Two of these levers press rollers against the side of a handrail so that a robot's wheels grip.

- Datum: the pivot's axis, along x; y points away from the rail, z up.
- Pivot: a shoulder screw, 5 mm, with 12 mm free between its block and its head, centred on x = 0.
- Roller: hangs below the pivot on an M4 screw from underneath. Its 6.5 mm bush ends at z = −18.
- Spring: 7 mm outside, 28 N, axis along y at z = 22; its far end must bear at y = 1.5.
- A keeper screw with a 4 mm shoulder runs through the spring; the underside of its head is at y = 6.5.
- A fixed plate has its face at y = −7.5. The arm must stop on it after about 5° of outward swing.
- Worst load: a tug on the robot pushes the roller out with 240 N, 26 mm from the pivot, and puts 450 N on the pivot.
- 20 a year, indoors.

Under the worst tug the arm is a lever: roller at one end, plate at the other, pivot between. The bending peaks at the pivot hole. A bar 11.8 mm wide and 10 mm thick, less the 5 mm hole, has a section modulus of 172 mm³, so 240 × 26 / 172 = 36 MPa. That is easy for 6061, and the arm is milled from bar. The width leaves 0.2 mm of play on the screw's shoulder.

The top ends 28 mm above the pivot. The arm's face is 2.5 mm from the plate, and 2.5 / 28 gives the 5° stop.

The spring sits in a pocket 7.6 mm wide and 6.5 mm deep, which brings its end to y = 1.5. A 5 mm hole goes on through for the keeper, whose head then stops the arm about 4° inward when there is no rail. Underneath, a 1 mm deep seat locates the roller's bush, and the M4 thread above it is 8 mm long.

CAD program (CadQuery, mm):

```python
"""Clamp arm. The origin is on the pivot; the spring above it swings the roller below it against the rail."""

import cadquery as cq

RAIL_Y = 22
PLATE_T = 6
REAR_Y = 35
ROLLER_OFFSET = 26.5
ROLLER_BOTTOM = -9
ROLLER_BEARING = (4, 13, 5)
BUSH_L = 4
BUSH_SEAT_D = 6.55
BUSH_SEAT = 1
ROLLER_MOUNT = ROLLER_BOTTOM + ROLLER_BEARING[2] + BUSH_L - BUSH_SEAT
PIVOT_Z = 18
PIVOT_D = 5
CLAMP_W = 11.8
CLAMP_T = 10
CLAMP_TOP = 46
CLAMP_THREAD = 9
SPRING_Z = 40
SPRING_FITTED = 11
SPRING_POCKET_D = 7.6
SPRING_SEAT = 2
SPRING_Y = REAR_Y + PLATE_T - SPRING_SEAT
KEEPER_HOLE = 5
PITCHES = {2: 0.4, 2.5: 0.45, 3: 0.5, 4: 0.7, 5: 0.8, 8: 1.25}
PILOT_PAST = 2
LEAD_IN = 0.3


def tap(body, face, d, depth):
    """A blind thread and the pilot hole beyond it."""
    body = body.faces(face).workplane(origin=(0, 0, 0)).hole(d, depth)
    return body.faces(face).workplane(origin=(0, 0, 0)).hole(d - PITCHES[d], depth + PILOT_PAST)


CLAMP_POCKET = SPRING_Y + SPRING_FITTED - (RAIL_Y + ROLLER_OFFSET - CLAMP_T / 2)

arm = (
    cq.Workplane("XY", origin=(0, 0, ROLLER_MOUNT - PIVOT_Z))
    .box(CLAMP_W, CLAMP_T, CLAMP_TOP - ROLLER_MOUNT, centered=(True, True, False))
    .edges("|X")
    .fillet(1)
)

# the pivot hole is the largest circle on each side
arm = arm.faces(">X").workplane(origin=(0, 0, 0)).hole(PIVOT_D)
arm = arm.faces("<X or >X").edges(cq.selectors.RadiusNthSelector(-1)).chamfer(LEAD_IN)

# spring pocket and keeper hole
arm = (
    arm.faces("<Y")
    .workplane(origin=(0, 0, SPRING_Z - PIVOT_Z))
    .cboreHole(KEEPER_HOLE, SPRING_POCKET_D, CLAMP_POCKET)
)
arm = arm.faces("<Y").edges("%CIRCLE").chamfer(LEAD_IN)

# roller thread and bush seat
arm = tap(arm, "<Z", 4, CLAMP_THREAD)
arm = arm.faces("<Z").workplane(origin=(0, 0, 0)).hole(BUSH_SEAT_D, BUSH_SEAT)
arm = arm.faces("<Z").edges("%CIRCLE").chamfer(LEAD_IN)

result = arm
```
